This plate is the inboard wall of a robot's left track gearbox: it carries the motor, two fixed gear pins, one output bush and four spacer posts. Positions are (forward, up) in mm from the output shaft's axis. The bush is 8 mm in diameter at (0, 0). The 2 mm pins are at (26, -4) and (13.5, -7.6). The motor's 8 mm boss is at (37.3, 1.3), with M2 screws 6.5 mm ahead of and behind it. M2.5 post screws are at 51.5 forward and 9 back, each 13.5 above and below. The plate must stand on a flat base 16 mm below the axis, held by M2 screws from beneath at 11.5 and 35.5 forward, 8.5 mm inboard of its inboard face. The base's edge is 3 mm inboard of that face, and beyond it the hull's floor lies 20.6 mm below the axis, but from 8.5 mm back it climbs at 45 degrees to the rear wall, 15.1 mm back. The bush load reaches 44 N. One a year.

Gear centres and a foot have to come from one piece, or the shaft height would depend on a joint. I cut the plate from 2 mm galvanised steel and bend a 36 mm long foot inboard at its lower edge, with an inside radius of 2 mm. Relief cuts at both ends of the bend keep the upright part flat.

The outline is 68.5 x 35 mm, which leaves 4 mm round each post centre. The corners are rounded to 4 mm: the lower rear one clears the climbing floor by 0.7 mm, where a square one would hit it.

A laser edge is too coarse for bearings, so after bending the bush and pin seats are drilled and reamed in one jig. The bush seat is 8 mm for a press fit. The pin seats are 2.03 mm, leaving a film's thickness for retaining compound. The motor's boss locates in 8.1 mm and its screws pass 2.4 mm holes. The foot is tapped M2, because nobody can reach a nut under the motor.

The model, in build123d:

```python
"""Left inner plate, placed as in the robot: x runs backward, y to the right and z up.

The output shaft's axis is at x = 113.5, z = 35 (SPROCKET), and the plate's inboard face at y = -20.
"""

import math
from build123d import *

LEFT, RIGHT = SIDES = (-1, 1)
BASE = (Align.CENTER, Align.CENTER, Align.MIN)
SPROCKET = (113.5, 35)
CLEAR_M2 = 2.4
CLEAR_M25 = 2.9
MODULE = 0.5
MOTOR_TEETH, PINION_TEETH, STAGE_TEETH, OUTPUT_TEETH = 10, 12, 40, 50
FIRST_GEAR = (87.5, 31)
MOTOR_BEARING = {LEFT: 155, RIGHT: 48}  # the motors are staggered round the first gear
PLATE_T = 2
INNER_Y = 20
POSTS = [(x, z) for x in (62, 122.5) for z in (21.5, 48.5)]
PLATE_MARGIN = 4
FOOT_X, FOOT_Y, FOOT_RELIEF, FOOT_BEND_R = (72, 108), 6, 2, 2
FOOT_SCREWS_X, FOOT_SCREWS_Y = (78, 102), 11.5
BASE_Z = 17
PLATE_X = (POSTS[0][0] - PLATE_MARGIN, POSTS[-1][0] + PLATE_MARGIN)
PLATE_Z = (POSTS[0][1] - PLATE_MARGIN, POSTS[-1][1] + PLATE_MARGIN)
FOOT_Z = BASE_Z + PLATE_T
FOOT_BEND_Z = FOOT_Z + PLATE_T + FOOT_BEND_R
PIN_SEAT_D = 2.03
BUSH_D = 8
MOTOR_BOSS_D = 8
MOTOR_SCREW_PITCH = 13
MOTOR_SEAT_D = MOTOR_BOSS_D + 0.1


def polar(centre, radius, angle):
    return centre[0] + radius * math.cos(math.radians(angle)), centre[1] + radius * math.sin(math.radians(angle))


def bearing(a, b):
    return math.degrees(math.atan2(b[1] - a[1], b[0] - a[0]))


def apex(a, from_a, b, from_b):
    """The point at the given distances from a and b, to the left of the line from a to b."""
    span = math.dist(a, b)
    return polar(a, from_a, bearing(a, b) + math.degrees(math.acos((from_a**2 + span**2 - from_b**2) / (2 * from_a * span))))


def side_view(y):
    """Sketches on it have (x, z) and extrude toward -y."""
    return Plane.XZ.offset(-y)


def centres(pinion, wheel):
    return MODULE * (pinion + wheel) / 2


SECOND_GEAR = apex(SPROCKET, centres(PINION_TEETH, OUTPUT_TEETH), FIRST_GEAR, centres(PINION_TEETH, STAGE_TEETH))
MOTOR = {side: polar(FIRST_GEAR, centres(MOTOR_TEETH, STAGE_TEETH), MOTOR_BEARING[side]) for side in SIDES}
MOTOR_SCREWS = {side: [(x + way * MOTOR_SCREW_PITCH / 2, z) for way in (-1, 1)] for side, (x, z) in MOTOR.items()}
FOOT_SCREWS = {side: [(x, side * FOOT_SCREWS_Y) for x in FOOT_SCREWS_X] for side in SIDES}


def plate_outline():
    with BuildSketch() as outline:
        with Locations((sum(PLATE_X) / 2, sum(PLATE_Z) / 2)):
            RectangleRounded(PLATE_X[1] - PLATE_X[0], PLATE_Z[1] - PLATE_Z[0], PLATE_MARGIN)
        for points, d in ((POSTS, CLEAR_M25), ([FIRST_GEAR, SECOND_GEAR], PIN_SEAT_D), ([SPROCKET], BUSH_D)):
            with Locations(*points):
                Circle(d / 2, mode=Mode.SUBTRACT)
    return outline.sketch


side = LEFT

foot_l, foot_mid = FOOT_X[1] - FOOT_X[0], sum(FOOT_X) / 2
with BuildPart() as plate:
    with BuildSketch(side_view(side * (INNER_Y + PLATE_T / 2))):
        add(plate_outline())
        with Locations(MOTOR[side]):
            Circle(MOTOR_SEAT_D / 2, mode=Mode.SUBTRACT)
        with Locations(*MOTOR_SCREWS[side]):
            Circle(CLEAR_M2 / 2, mode=Mode.SUBTRACT)
        with Locations((foot_mid, FOOT_BEND_Z)):
            Rectangle(foot_l + 2 * FOOT_RELIEF, FOOT_BEND_Z, align=(Align.CENTER, Align.MAX), mode=Mode.SUBTRACT)
            with GridLocations(foot_l + FOOT_RELIEF, 0, 2, 1):
                Circle(FOOT_RELIEF / 2, mode=Mode.SUBTRACT)
    extrude(amount=PLATE_T / 2, both=True)
    with BuildSketch(Plane.YZ.offset(foot_mid)):
        with Locations((side * (INNER_Y - FOOT_BEND_R), FOOT_BEND_Z)):
            Circle(FOOT_BEND_R + PLATE_T)
            Circle(FOOT_BEND_R, mode=Mode.SUBTRACT)
            Rectangle(INNER_Y, INNER_Y, align=(Align.MIN if side > 0 else Align.MAX, Align.MAX), mode=Mode.INTERSECT)
        with Locations((side * (FOOT_Y + INNER_Y - FOOT_BEND_R) / 2, FOOT_Z + PLATE_T / 2)):
            Rectangle(INNER_Y - FOOT_BEND_R - FOOT_Y, PLATE_T)
    extrude(amount=foot_l / 2, both=True)
    with Locations(*[(x, y, FOOT_Z) for x, y in FOOT_SCREWS[side]]):
        Cylinder(2 / 2, PLATE_T, align=BASE, mode=Mode.SUBTRACT)  # M2

result = plate.part
```
